Underside of a folding quadcopter's body; 200,000 a year. Datum: centreline and ground, +y aft, mm.
- Upper half: joint z 19, outline 81×37; 2.85 spigots at (±22.5,−19.5) and (±16.7,32) reach z 13.1, with 1.4 screws; 1.4×1.8 pegs at (±5,−32).
- Arms on the spigots' axes: 6.8 wide, underside z 15.5, sinking 0.6; left headings −27° front, 44° rear; they fold 114° toward each other, between end stops.
- Spring under each: 5.9 outside, 0.5 wire, 3 long, 7.8 N.
- Battery from the tail: 22.4 wide, front y −0.2, underside z 10.15, lower edges bevelled 1.8, catch recess 9 wide at y 38.9; 10 N pull; one way up only.
- Belly cover: rim z 9, screws (±8,−25.5), (0,16); leads pass through.
- Camera: 3 mm axles at y −35.2, z 8.5, from x ±8.9 to ±10.2 in the belly cover's slotted cheeks, loose upward; stop fins reach x ±5.6.
- Visor: 3.2 high on the joint, 5.3 at x ±11.2; hooks 5 high at x ±3, y −36.4 to −35.4.

The shell has to stop four arms, seat their springs and latch a battery, all in one ABS moulding with 0.9 mm walls. The core forms the inside, the battery tunnel and the arm windows. The window flanks are the arms' end stops, and they lean 3° because the mould shuts on them.

Under each arm stands a tapered guide, 5.0 mm at its root. It grips the spring's 4.9 mm bore, so the spring can't stray while the shells close. Its top, at z 14.9, limits how far the arm sinks.

The latch is a 9 mm wide tongue cut free from the floor. It is 1 mm thicker at the root, where it bends most. Its barb catches the battery by 0.8 mm with a 37° holding face. The battery's case is ABS too, the pair rubs at about 0.6, and 0.6 × tan 60° is 1.04, so a 60° face would lock. At 37° the barb's crest is 15.5 mm from the tongue's root. Bending the tongue 0.8 mm there takes some 4.1 N, with ABS at 2,200 MPa, and the pull is (0.6 + tan 37°) / (1 − 0.6 × tan 37°) = 2.5 times that, about 10 N. A 30° face would put the crest farther out, where the tongue is softer, and let go at some 7 N. Gussets in the mouth match the battery's bevels and block the square edges of an inverted one. Two prongs end 0.1 mm above the camera axles and keep them down.

The model, in build123d:

```python
"""Lower shell."""

import functools
import math
from bisect import bisect
from itertools import accumulate
from build123d import *

WALL = 0.9
DRAFT, LEAD_IN = 1.5, 0.3
SCREW_HEAD_H = 0.5
PILOT_D, CLEAR_D, HEAD_SEAT_D, BOSS_D = 1.1, 1.7, 2.9, 3.1  # the screws' holes and bosses
SEAM = 19  # the shells meet here
END_R = 40.5  # nose and tail lie on one circle
BODY_ROWS = [  # y, half width, height above the seam, depth below it, fullness, dip between the eyes
    (-42, 14.6, 2.5, 3.1, 4.2, 0.9),
    (-36, 16.7, 4.8, 4.3, 3.8, 0.5),
    (-30, 17.9, 6.4, 5.0, 3.5, 0.1),
    (-24, 18.3, 7.6, 5.8, 3.3, 0),
    (-18, 18.1, 8.5, 6.5, 3.0, 0),
    (-12, 17.5, 9.1, 6.9, 2.8, 0),
    (-6, 17.0, 9.5, 7.0, 2.8, 0),
    (0, 16.7, 9.6, 7.0, 2.8, 0),
    (6, 16.6, 9.6, 7.0, 2.9, 0),
    (12, 16.5, 9.6, 7.0, 3.0, 0),
    (18, 15.9, 9.5, 7.0, 3.0, 0),
    (24, 15.0, 9.2, 7.0, 3.0, 0),
    (30, 15.1, 8.7, 7.0, 3.1, 0),
    (36, 15.4, 7.7, 6.9, 3.2, 0),
    (42, 14.2, 6.0, 6.6, 3.2, 0),
]
DIP_X = (6, 10.5)  # the dip fades out between these
FACET = Plane((15.5, -27, 23.4), z_dir=(0.65, -0.14, 0.75))  # the bevel from the eye to the shoulder
PEGS = [(-5, -32), (5, -32)]  # set the shells to each other
PEG_D, PEG_L = 1.4, 1.8
KEEL_Z, KEEL_W, KEEL_FRONT = 9, 24.9, -29.7  # the battery tunnel
FLOOR = KEEL_Z + WALL
BAY_W, BAY_WALL_X, BAY_WALL_Y, BAY_WALL_TOP = 22.8, 12.45, (0, 37.2), 20.3  # two walls part the battery from the rear motors' leads
FRONT_PIVOT, REAR_PIVOT = (22.5, -19.5), (16.7, 32)
FRONT_OPEN, REAR_OPEN, FOLD = -27, 44, 114  # headings of the open left arms, and the swing
PIVOTS = [(FRONT_PIVOT, FRONT_OPEN, 1), (REAR_PIVOT, REAR_OPEN, -1)]  # place, open heading, sense of folding
POSTS = [(s * x, y) for (x, y), _, _ in PIVOTS for s in (1, -1)]
EAR_R = 5.3
EAR_BOTTOM = 11.6
EAR_ROOT = 10
EAR_SILL = 14.1
EAR_WALL = 1.05
SPIGOT_D = 2.85
SPIGOT_END = 13.1
GUIDE_D = 5
ARM_DROP = 0.6
PIVOT_SCREW_Z, SPRING_Z = SPIGOT_END - WALL, EAR_BOTTOM + WALL
ARM_W = 6.8
ARM_BOTTOM = 15.5
EYE_X = 11.2
EYE_A = 4.1
EYE_B = 2.65
VISOR_H = 3.2
VISOR_PLAY = 0.15
FIN_X = 3
FIN_Y = -36.4
AXLE = (0, -35.2, 8.5)
AXLE_D = 3
AXLE_END = 10.2
TILT_STOP_X = (3.6, 5.6)
CHEEK_X = (8.9, 11.4)
BELLY_Z = 5.2
BELLY_REAR = 19
BELLY_SCREWS, BELLY_SCREW_Z = [(-8, -25.5), (8, -25.5), (0, 16)], BELLY_Z + SCREW_HEAD_H + 0.05
CASE_W = 22.4
CASE_FRONT = -0.2
CASE_Z = FLOOR + 0.25
GRIP_Y = END_R + 1.5
CASE_BEVEL, KEY_Y = 1.8, 33  # its bevelled lower edges pass two gussets in the mouth: it goes in one way up only
LATCH_W = 9
LATCH_ROOT = 24.5
LATCH_Y = 38.9
LATCH_BARB = 0.8
LATCH_RAMP = 37  # lets go at a pull of some 10 N; at 60 ABS locks on ABS
LATCH_PAD = 1


def turned(point, degrees, about=(0, 0)):
    """A point of the plan, turned about z and then shifted."""
    c, s = math.cos(math.radians(degrees)), math.sin(math.radians(degrees))
    return (about[0] + c * point[0] - s * point[1], about[1] + s * point[0] + c * point[1], *point[2:])


def drafted(sketch, z0, z1, draft=DRAFT, edge=0):
    """The sketch at z0, narrowing toward z1, where its edge may be rounded."""
    with BuildPart() as part:
        faces = [Pos(0, 0, 0) * (f if f.normal_at().Z > 0 else -f) for f in sketch.faces()]
        extrude(faces, amount=abs(z1 - z0), taper=draft)
        if edge:
            fillet(part.edges().group_by(Axis.Z)[-1], edge)
    solid = part.part if z1 > z0 else part.part.mirror(Plane.XY)
    return solid.moved(Location((0, 0, z0)))


def pin(at, d, z0, z1, draft=0.5, edge=0, lead=0):
    """A round boss or core pin, d across at z0 and narrowing toward z1, where its edge may be rounded, or chamfered as a lead-in."""
    length, base = abs(z1 - z0), Plane((*at, z0), x_dir=(1, 0, 0), z_dir=(0, 0, z1 - z0))
    cone = Solid.make_cone(d / 2, d / 2 - length * math.tan(math.radians(draft)), length, base) if draft else Solid.make_cylinder(d / 2, length, base)
    tip = cone.edges().group_by(Axis.Z)[-1 if z1 > z0 else 0]
    return cone.fillet(edge, tip) if edge else cone.chamfer(lead, None, tip) if lead else cone


def lead_in(at, d, z, way, size=LEAD_IN):
    """The chamfer in the mouth of a hole that runs up (1) or down (-1) from z."""
    return pin(at, d + 2 * size, z, z + way * (size + 0.1), 45)


def bar(x, y, z0, z1, draft=0.5, radius=0):
    """A rib or pocket over the ranges x and y at z0, narrowing toward z1."""
    with BuildSketch() as plan:
        with Locations((sum(x) / 2, sum(y) / 2)):
            size = abs(x[1] - x[0]), abs(y[1] - y[0])
            RectangleRounded(*size, radius) if radius else Rectangle(*size)
    return drafted(plan.sketch, z0, z1, draft)


def both_sides(*solids):
    return [*solids, *(s.mirror(Plane.YZ) for s in solids)]


def half_section(y, half, high, fullness, dip, side, base):
    """One half of the body's outline across y: a superellipse that leans in from the seam."""
    lean = math.tan(math.radians(2)) * high
    fine = []
    for k in range(401):
        turn = k * math.pi / 400
        rise = abs(math.sin(turn)) ** (2 / fullness) if 0 < k < 400 else 0
        x = (half - lean * rise) * math.copysign(abs(math.cos(turn)) ** (2 / fullness), math.cos(turn))
        fade = min(max((abs(x) - DIP_X[0]) / (DIP_X[1] - DIP_X[0]), 0), 1)
        fine.append(Vector(x, y, base + side * (high * rise - dip * (1 + math.cos(math.pi * fade)) / 2)))
    run = [0, *accumulate((b - a).length for a, b in zip(fine, fine[1:]))]
    spots = [(bisect(run, s := run[-1] * k / 18) - 1, s) for k in range(1, 18)]
    points = [fine[0], *(fine[i] + (fine[i + 1] - fine[i]) * ((s - run[i]) / (run[i + 1] - run[i])) for i, s in spots), fine[-1]]
    ways = [Vector(-lean, 0, way * side * high).normalized() * (run[-1] / 18) for way in (1, -1)]
    return Wire([Edge.make_spline(points, ways, parameters=list(range(19)), scale=False), Edge.make_line(points[-1], points[0])])


def end_drum(inset=0):
    """Trims nose and tail, and rounds the top of the tail."""
    with BuildPart() as drum:
        with BuildSketch(Plane.XZ):
            with BuildLine():
                side = Polyline((0, 31), (0, 4), (END_R - inset - 0.4, 4), (END_R - inset, SEAM), (END_R - inset - 0.1, SEAM + 3))
                TangentArc(side @ 1, (END_R - inset - 9, 31 - inset), tangent=side % 1)
                Line((END_R - inset - 9, 31 - inset), (0, 31))
            make_face()
        revolve(axis=Axis.Z)
    return drum.part


@functools.cache
def skin(side, inset=0):
    """The body above (1) or below (-1) the seam; with an inset, the room inside, which runs past the seam and is fuller, for an even wall."""
    past, sections = 0.5 * bool(inset), []
    for k, (y, half, up, down, fullness, dip) in enumerate(BODY_ROWS):
        a, b = BODY_ROWS[max(k - 1, 0)], BODY_ROWS[min(k + 1, len(BODY_ROWS) - 1)]
        across, upright = (inset * math.hypot(1, (b[i] - a[i]) / (b[0] - a[0])) for i in (1, 2 if side > 0 else 3))
        sections.append(half_section(y, half - across, (up if side > 0 else down) - upright + past, fullness * (1 + inset / 16), dip, side, SEAM - side * past))
    body = Solid.make_loft(sections) & end_drum(inset * 1.1)
    bevel = Solid.make_cylinder(25, 5, FACET.offset(-inset))
    return body - both_sides(bevel) if side > 0 else body


def ear(pivot, z0, z1, inset=0, edge=0):
    """The lug round a left pivot."""
    with BuildSketch() as plan:
        SlotCenterPoint(((pivot[0] + EAR_ROOT) / 2, pivot[1]), pivot, 2 * (EAR_R - inset))
    return drafted(plan.sketch, z0, z1, edge=edge)


def swing(pivot, heading, sense, z1, reach=8):
    """The room that a left arm sweeps; its flanks are the arm's stops. The deep lower one leans more, as the mould shuts on it."""
    half, lean = (ARM_W / 2 + 0.02, 1) if z1 > SEAM else (ARM_W / 2 + 0.13, 3)
    corners = [(0, 0, 0), (0, -half, 0), (reach, -half, 0), (1.4 * reach, 0, FOLD / 2), (reach, half, FOLD), (0, half, FOLD)]
    with BuildSketch() as plan:
        Polygon(*[turned((u, sense * v), heading + sense * a, pivot) for u, v, a in corners][::sense], align=None)
    return drafted(plan.sketch, SEAM, z1, lean)


def dog_bone(grow=0):
    """The visor's outline in x and z, about the seam."""
    with BuildSketch() as outline:
        Rectangle(2 * EYE_X, VISOR_H + 2 * grow)
        with Locations((-EYE_X, 0), (EYE_X, 0)):
            Ellipse(EYE_A + grow, EYE_B + grow)
        fillet([v for v in outline.vertices() if abs(v.X) < EYE_X], 2 - grow)
    return outline.sketch


def visor_window():
    with BuildPart() as window:
        extrude(Plane.XZ.offset(34).shift_origin((0, -34, SEAM)) * dog_bone(VISOR_PLAY), amount=30, dir=(0, -1, 0))
        Cylinder(END_R - 2, 60, mode=Mode.SUBTRACT)
    return window.part


def visor_ribs(z0, z1):
    """Ribs before and behind the visor's hooks."""
    return both_sides(*(bar((FIN_X - 1, FIN_X + 1), y, z0, z1) for y in ((FIN_Y - 1 - VISOR_PLAY, FIN_Y - VISOR_PLAY), (FIN_Y + 1 + VISOR_PLAY, FIN_Y + 2 + VISOR_PLAY))))


def case_section(grow=0):
    """A prism along y, with the battery's bevelled lower edges."""
    x, z = CASE_W / 2 - CASE_BEVEL + grow * math.sqrt(2), CASE_Z
    with BuildPart() as prism:
        with BuildSketch(Plane.XZ):
            Polygon((1 - x, z - 1), (x - 1, z - 1), (x + 12, z + 12), (-x - 12, z + 12), align=None)
        extrude(amount=50, both=True)
    return prism.part


def camera_window():
    """In the front wall of the tunnel, for the camera's ribbon and stop fins."""
    return bar((-TILT_STOP_X[1] - 0.9, TILT_STOP_X[1] + 0.9), (KEEL_FRONT - 1.3, KEEL_FRONT + 2.2), KEEL_Z - 1, 13.4, 5)


def keel(inset=0):
    """The battery tunnel under the body."""
    half = KEEL_W / 2 - inset
    return bar((-half, half), (KEEL_FRONT - 0.15 + inset, 50), SEAM + 0.5 if inset else SEAM - 1, KEEL_Z + inset, 1, 2 - inset)


def bay():
    """The room in the tunnel, open at the tail."""
    half = BAY_W / 2 + 0.06
    return bar((-half, half), (KEEL_FRONT - 0.05 + WALL, 50), BAY_WALL_TOP + 0.2, FLOOR, 0.5, 1.1)


def prongs():
    """They close the slots of the cheeks over the camera's axles."""
    return both_sides(bar((CHEEK_X[0], AXLE_END + 0.05), (AXLE[1] - AXLE_D / 2, AXLE[1] + AXLE_D / 2), 15.8, AXLE[2] + AXLE_D / 2 + 0.1))


def floor_openings():
    """Ways through the floor for ribbons, leads and the video board's chips, and the slits round the battery latch."""
    ways = [bar(x, y, FLOOR + 1, KEEL_Z - 1, 3, 1.5) for x, y in (((-5.5, 5.5), (KEEL_FRONT + 1.3, -20)), ((-8.8, 8.8), (-22.5, -4.5)), ((-8, 8), (-10, 13.5)))]
    return ways + both_sides(bar((2.6, 8), (10, BELLY_REAR - 0.9), FLOOR + 1, KEEL_Z - 1, 3, 1.5), bar((LATCH_W / 2, 8), (LATCH_ROOT, 44), FLOOR + 0.1, KEEL_Z - LATCH_PAD - 0.5, 3, 1.2))


@functools.cache
def make_lower_shell():
    with BuildPart() as room:  # the inside
        add(skin(-1, WALL))
        add(both_sides(*(ear(p, SEAM + 0.5, SPRING_Z, EAR_WALL, 0.3) for p, _, _ in PIVOTS)))
        add([pin(p, BOSS_D + 0.4, 13, SEAM) for p in PEGS], mode=Mode.SUBTRACT)
        add(visor_ribs(13, SEAM - VISOR_H / 2 - VISOR_PLAY), mode=Mode.SUBTRACT)
    with BuildPart() as barb:  # a ramp on each side, for the battery to click in and pull out
        run, crest = 1 / math.tan(math.radians(LATCH_RAMP)), CASE_Z + LATCH_BARB
        foot, top = (LATCH_Y + 0.05 + run * (z - CASE_Z) for z in (FLOOR - 0.3, crest))
        with BuildSketch(Plane.YZ):
            Polygon((foot, FLOOR - 0.3), (foot, KEEL_Z), (GRIP_Y, KEEL_Z), (GRIP_Y, CASE_Z - 0.05), (top + 0.2, crest), (top, crest), align=None)
        extrude(amount=2, both=True)
    with BuildPart() as pad:  # the latch's tongue thickens toward a bar across its root
        with BuildSketch(Plane.YZ):
            Polygon((LATCH_ROOT - 1, KEEL_Z), (LATCH_ROOT - 1, KEEL_Z - LATCH_PAD), (LATCH_ROOT, KEEL_Z - LATCH_PAD), (LATCH_Y, KEEL_Z), align=None)
        extrude(amount=LATCH_W / 2 + 0.2, both=True)
        add(bar((0.6 - KEEL_W / 2, KEEL_W / 2 - 0.6), (LATCH_ROOT - 4, LATCH_ROOT + 0.2), KEEL_Z, KEEL_Z - LATCH_PAD, 15, 1))
    with BuildPart() as walls:
        add(bar((BAY_W / 2 - 0.5, BAY_WALL_X), BAY_WALL_Y, SPRING_Z - 0.3, BAY_WALL_TOP))
        add(bar((BAY_W / 2 - 0.5, BAY_WALL_X), (BAY_WALL_Y[1] - 2, BAY_WALL_Y[1] + 0.8), SPRING_Z - 0.3, SEAM))
    with BuildPart() as shell:
        add(skin(-1))
        add(keel() & end_drum(0.1))
        add(both_sides(*(ear(p, SEAM, EAR_BOTTOM, edge=1.1) for p, _, _ in PIVOTS)))
        add([*prongs(), pad.part])
        add(room.part, mode=Mode.SUBTRACT)
        add(both_sides(walls.part))
        add(bay(), mode=Mode.SUBTRACT)
        add([visor_window(), camera_window(), *both_sides(*(swing(*p, EAR_SILL) for p in PIVOTS)), *floor_openings()], mode=Mode.SUBTRACT)
        add([pin(p, GUIDE_D, SPRING_Z - 0.1, ARM_BOTTOM - ARM_DROP, 4, lead=0.2) for p in POSTS])  # holds the spring, and stops the arm before the coils meet
        add(both_sides(bar((8.25, 9.25), (CASE_FRONT - 1, 38.6), FLOOR - 0.2, CASE_Z, 3)) + [barb.part])  # rails and latch
        add(both_sides(bar((9.1, BAY_W / 2 + 0.3), (KEY_Y, 38.2), FLOOR - 0.1, 13, 0) - case_section(0.25)))  # gussets
        add(both_sides(bar((8.15, 9.35), (CASE_FRONT - 2.8, CASE_FRONT + 0.03), FLOOR - 0.2, 13)))  # the battery stops here, short of the plug
        add([pin(p, BOSS_D + 0.1, KEEL_Z + 0.2, BELLY_SCREW_Z + WALL) for p in BELLY_SCREWS])
        add([pin(p, PILOT_D + 0.03, FLOOR + 0.5, BELLY_SCREW_Z) for p in BELLY_SCREWS] + [pin(p, PEG_D + 0.2, SEAM, SEAM - PEG_L - 0.4) for p in PEGS], mode=Mode.SUBTRACT)
        add([pin(p, HEAD_SEAT_D + 0.05, 11, PIVOT_SCREW_Z, 1) for p in POSTS] + [pin(p, SPIGOT_D + 0.25, ARM_BOTTOM, SPIGOT_END, 1) for p in POSTS], mode=Mode.SUBTRACT)
        add([pin(p, CLEAR_D, EAR_SILL, EAR_BOTTOM) for p in POSTS], mode=Mode.SUBTRACT)
        add([lead_in(p, SPIGOT_D + 0.25, ARM_BOTTOM - ARM_DROP, -1, 0.15) for p in POSTS] + [lead_in(p, PEG_D + 0.2, SEAM, -1) for p in PEGS], mode=Mode.SUBTRACT)
    return shell.part


result = make_lower_shell()
```
